This is the visible housing round the base of a desktop robot, 3,000 a year, and it hides the chassis and circuit board from guests while leaving sockets, switch and cooling air free. With heights counted from the top of the foot's 142 × 134 mm flange, it goes over a skirt of 122.8 × 110.8 mm that is 18 mm high, rests on a chassis deck at 60.5 mm with M3 threads at ±43 and ±38 mm, lets a round tower and its stop pass (58.4 mm across), stays below a turning collar at 66.8 mm, and carries a flush top plate of 123 × 111 × 1.5 mm and a snap-in switch of 11 × 13 mm, 52 mm behind the axis. The rear sockets lie at 23.5 mm (barrel, 26 mm to one side), 27 mm (12-pin port, central) and 28.4 mm (USB-C, 26 mm to the other side), and a fan blows 6 m³/h up past the board, which lies at 30 mm.

One moulding in white ABS covers everything, with 2.2 mm walls and 0.55° of draft. It measures 128 × 116 mm with 23 mm corners, which clears the skirt by 0.4 mm a side.

- **Rear wall:** all three socket windows and the vents lie in its flat part, so one slide forms them all.
- **Vents:** thirteen slots, 2.4 mm wide, sit above the board, where the air arrives warm. Their 500 mm² lets 6 m³/h out at about 3.4 m/s.
- **Top:** a 1.5 mm recess takes the top plate. The four screw heads are sunk below it, so the plate hides them.
- **Seats:** four bosses bridge the 1.8 mm to the chassis deck, so the screws clamp solid plastic and don't bend the roof.
- **Centre:** a 62 mm hole clears the tower's stop by 1.8 mm.

The lower edge steps up towards the rear, and the mould parts along it.

The model, in CadQuery:

```python
"""Base shell, the way up it stands, with its rear toward -x; z = 0 lies 8 mm below the top of the foot's flange."""

import cadquery as cq

SHELL_VENTS, SHELL_VENT, SHELL_VENT_Z = range(-30, 31, 5), 2.4, (48, 62)  # the air leaves at the rear
SHELL, SHELL_Z, SHELL_WALL = (128, 116, 23), (8.3, 74), 2.2
SHELL_STEP = (1, 16, 24.5)  # the lower edge rises between these x, to this height
TOP = (123, 111, 20.5)
TOP_T = 1.5
SHELL_SCREWS, DECK_HOLE = [(x, y) for x in (-43, 43) for y in (-38, 38)], 62
SWITCH_AT, SWITCH_CUT = (-52, 0), (11, 13)
DECK_Z = (65.5, 68.5)
BOARD_Z = 38
JACK_Y, USB_Y, JACK_DROP, USB_DROP, PORT_DROP = 26, -26, 6.5, 1.6, 3  # rear sockets, and their axes under the board

FAR = 200


def rect(w, h, r, at, grow=0):
    """A rectangle with corners rounded by r, then grown all round."""
    return cq.Workplane("XY", origin=at).rect(w - 2 * r, h - 2 * r).offset2D(r + grow)


def shell_edge(floor):
    """All that lies under the shell's lower edge."""
    rear, front, high = SHELL_STEP
    return (
        cq.Workplane("XZ")
        .workplane(offset=-FAR)
        .polyline([(-FAR, floor), (FAR, floor), (FAR, SHELL_Z[0]), (front, SHELL_Z[0]), (rear + 3, high), (-FAR, high)])
        .close()
        .extrude(2 * FAR)
        .edges(cq.selectors.NearestToPointSelector((front, 0, SHELL_Z[0])))
        .fillet(6)
        .edges(cq.selectors.NearestToPointSelector((rear + 3, 0, high)))
        .fillet(9)
    )


def rear_openings():
    """Barrel socket, 12-pin port and USB-C, with the vents above them."""
    depth = 6
    return (
        cq.Workplane("YZ", origin=(-SHELL[0] / 2 - 1, 0, 0))
        .moveTo(JACK_Y, BOARD_Z - JACK_DROP)
        .circle(10 / 2)
        .extrude(depth)
        .moveTo(0, BOARD_Z - PORT_DROP)
        .rect(16 - 2 * 1, 7 - 2 * 1)
        .offset2D(1)
        .extrude(depth)
        .moveTo(USB_Y, BOARD_Z - USB_DROP)
        .rect(13 - 2 * 3, 7 - 2 * 3)
        .offset2D(3)
        .extrude(depth)
        .pushPoints([(y, sum(SHELL_VENT_Z) / 2) for y in SHELL_VENTS])
        .slot2D(SHELL_VENT_Z[1] - SHELL_VENT_Z[0] + SHELL_VENT, SHELL_VENT, 90)
        .extrude(depth)
    )


SHELL_DECK = (SHELL_Z[1] - TOP_T - SHELL_WALL, SHELL_Z[1] - TOP_T)
SHELL_SEAT = DECK_Z[1] + 2

# Drafted shell, with a recess for the top
bottom = SHELL_Z[0] - 1
shell = rect(*SHELL, (0, 0, bottom)).extrude(SHELL_Z[1] - bottom, taper=0.55).faces(">Z").edges().fillet(0.8)
shell = shell.cut(rect(*TOP, (0, 0, SHELL_DECK[1]), grow=0.15).extrude(TOP_T))

# Inside, and the stepped lower edge
inside = (
    rect(*SHELL, (0, 0, bottom), grow=-SHELL_WALL)
    .extrude(SHELL_DECK[0] - bottom, taper=0.55)
    .faces(">Z")
    .edges()
    .fillet(SHELL_WALL / 2)
)
shell = shell.cut(inside).cut(shell_edge(0))

# Screw bosses and their counterbored holes
bosses = (
    cq.Workplane("XY", origin=(0, 0, DECK_Z[1]))
    .pushPoints(SHELL_SCREWS)
    .circle(10 / 2)
    .extrude(SHELL_DECK[0] - DECK_Z[1])
)
shell = (
    shell.union(bosses)
    .copyWorkplane(cq.Workplane("XY", origin=(0, 0, SHELL_DECK[1])))
    .pushPoints(SHELL_SCREWS)
    .cboreHole(3.4, 6.6, SHELL_DECK[1] - SHELL_SEAT)
)

# Openings in the deck
deck_cut = SHELL_DECK[1] - DECK_Z[1]
shell = shell.cut(cq.Workplane("XY", origin=(0, 0, DECK_Z[1])).circle(DECK_HOLE / 2).extrude(deck_cut))
shell = shell.cut(rect(*SWITCH_CUT, 1, (*SWITCH_AT, DECK_Z[1]), grow=0.1).extrude(deck_cut))

result = shell.cut(rear_openings())
```
